- Covers the body side of a silver robot's right upper arm.
- Datum: shoulder centre; −Z runs down the arm, −Y is forward, +X points to the body. The elbow axis is at z −325.
- Arm frame: its face at x 12 has M4 clearance holes at y −31, z −216 and y 31, z −268. Screws come through from the far side.
- A matching outer half meets this one at x = 0.
- Inside, hydraulic valves reach x 62 between z −266 and −206. The eye of a hose fitting, 9 round, lies along Y at x 17.5, z −257.5, from y 24 to 32.
- The body's ribs come within 73 of the arm's axis at z −150, and within 81 at z −178. The hanging arm twists up to 52° either way beside them.
- The elbow bends to 94°. The forearm shell's front edge then lies 88 in front of the elbow axis and 64 above it; leave about 25 for a guest's finger.
- It is touched by guests, and comes off for service.
- 6 a year.

The shell has to pass outside valves that reach 62 and stay within 73 for the ribs. Its wall is 3, and at the side its outside lies 68 to 70 from the arm's axis, which clears both while the arm isn't twisted. Twisted to its stop, a shell that rose to z −153 at the back would run into the ribs by about 1: the rear corner of its upper edge would reach 75.6 toward the body, and the ribs are 74.4 away there. So the upper edge stays down at z −178 at the back, level with the middle; the shell reaches 76 there, and the ribs are 81 away. The outer half's designer is asked to bring its upper edge at the back down to z −178 too, as otherwise a step of about 26 stays at the rear seam.

Curved surfaces and inside posts in one piece, six times a year, suit printing in PA12; the outside is painted silver. Two posts of 12 diameter run in from the wall to the frame's face. Each has a 5 mm hole for a heat-set M4 insert, so the screws can be undone often without wearing the plastic. A fully round lower post would touch the hose fitting's eye: their axes are 10.5 apart in height, and the radii 6 and 4.5 use all of it. So this post has a flat 1 deep along its upper side, which leaves a gap of 1 to the eye, and 2.5 of plastic over the insert's hole.

The lower edge slopes. At the back it reaches z −285 or so, near the elbow, but at the front it is cut back to about 88 above the elbow axis. With the joint on its stop, 25 stays open to the forearm's edge.

The half ends 0.3 short of x = 0, which leaves an even 0.6 seam. A bulge in front gives the biceps, and a tongue there runs up to z −74.

CAD program (CadQuery, mm):

```python
"""Right cuff inner."""

import math
import cadquery as cq

FAR = 600


def section(z, half, front, back, n, mid, count):
    """A closed curve at height z. n: 2 is an ellipse, 3 full; mid: where it is widest."""
    points = []
    for k in range(count):
        turn = 2 * math.pi * k / count
        across, along = math.sin(turn), math.cos(turn)
        reach = (abs(across) ** n + abs(along) ** n) ** (-1 / n)
        x, y = half * reach * across, mid + (back - mid if along > 0 else mid - front) * reach * along
        points.append(cq.Vector(x, y, z))
    return cq.Wire.assembleEdges([cq.Edge.makeSpline(points, periodic=True, parameters=list(range(count + 1)))])


def even(rows, count):
    """Rows at even steps, on curves through the given ones that never overshoot them."""
    steps = [math.hypot(b[0] - a[0], max(abs(v - u) for u, v in zip(a[1:4], b[1:4]))) for a, b in zip(rows, rows[1:])]
    rates = [[(v - u) / h for u, v in zip(a, b)] for a, b, h in zip(rows, rows[1:], steps)]
    slopes = [rates[0], *([2 * p * q / (p + q) if p * q > 0 else 0 for p, q in zip(a, b)] for a, b in zip(rates, rates[1:])), rates[-1]]
    run, out = [0], []
    for step in steps:
        run.append(run[-1] + step)
    for i in range(count):
        s = i * run[-1] / (count - 1)
        k = min(sum(r <= s for r in run) - 1, len(steps) - 1)
        t, h = (s - run[k]) / steps[k], steps[k]
        out.append([
            (1 + 2 * t) * (1 - t) ** 2 * a + t * (1 - t) ** 2 * h * p + t * t * (3 - 2 * t) * b + t * t * (t - 1) * h * q
            for a, b, p, q in zip(rows[k], rows[k + 1], slopes[k], slopes[k + 1])
        ])
    return out


def inset(rows, wall):
    """The rows of the surface that lies a wall further in."""
    out = []
    for k, (z, half, front, back, *rest) in enumerate(rows):
        a, b = rows[max(k - 1, 0)], rows[min(k + 1, len(rows) - 1)]
        leans = [math.atan2(sign * (b[i] - a[i]), b[0] - a[0]) for i, sign in ((1, 1), (2, -1), (3, 1))]
        rise = wall * math.sin(sum(leans) / 3)
        side, fore, aft = ((wall - rise * math.sin(lean)) / math.cos(lean) for lean in leans)
        out.append((z + rise, half - side, front + fore, back - aft, *rest))
    return out


def body(rows, wall=0, levels=12, count=20):
    """A smooth solid through rising rows (z, half width, front, back, n), or what lies a wall inside it."""
    rows = even([(*r, (r[2] + r[3]) / 2) for r in rows], levels)
    rows = inset(rows, wall) if wall else rows
    return cq.Workplane(obj=cq.Solid.makeLoft([section(*r, count) for r in rows]))


WALL, SEAM = 3, 0.3  # wall and half the gap between two shells
POST_D, INSERT_D, INSERT_L = 12, 5, 8  # posts for M4 screws and heat-set inserts
CUFF = ((-294, 69, -66, 75, 2.3), (-225, 70, -68, 72, 2.3), (-170, 68, -64, 75, 2.3), (-66, 56, -53, 70, 2.3))
CUFF_TOP = ((-100, -74), (-43, -74), (-43, -166), (-36, -176), (30, -178), (100, -178))  # low at the back, where a twisted arm comes near the ribs
CUFF_FOOT = ((-100, -228), (-62, -244), (-38, -270), (20, -279), (100, -288))
BICEPS = ((-290, 26, -72, -30, 2.2), (-250, 30, -79, -30, 2.2), (-205, 22, -76, -40, 2.2), (-168, 6, -63, -50, 2))
CUFF_POSTS, ARM_FRAME_T = ((-31, -216), (31, -268)), 24
# for a hose fitting's eye; it leaves a flat 1 deep on the lower post
EYE_ROOM = cq.Workplane(origin=(-FAR, 0, -263)).box(FAR, FAR, 13, centered=False)


def beyond(edge, way):
    """All that lies above (1) or below (-1) a trim line."""
    outline = [*edge, (edge[-1][0], way * FAR), (edge[0][0], way * FAR)]
    return cq.Workplane("YZ").polyline(outline).close().extrude(FAR / 2, both=True)


def rods(d, x, length):
    """A rod on each post's axis, from x towards -x."""
    return cq.Workplane("YZ", origin=(x, 0, 0)).pushPoints(CUFF_POSTS).circle(d / 2).extrude(-length)


def make_left_cuff_inner():
    seat = -ARM_FRAME_T / 2
    inner = cq.Workplane(origin=(-FAR, -FAR, -FAR)).box(FAR - SEAM, 2 * FAR, 2 * FAR, centered=False)
    posts = rods(POST_D, seat, FAR).cut(EYE_ROOM)
    room = body(CUFF, WALL).union(body(BICEPS, WALL)).cut(posts)
    return (
        body(CUFF)
        .union(body(BICEPS))
        .cut(beyond(CUFF_TOP, 1))
        .cut(beyond(CUFF_FOOT, -1))
        .intersect(inner)
        .cut(room)
        .cut(rods(INSERT_D, seat + 1, INSERT_L + 4))
    )


result = make_left_cuff_inner().mirror("YZ")
```
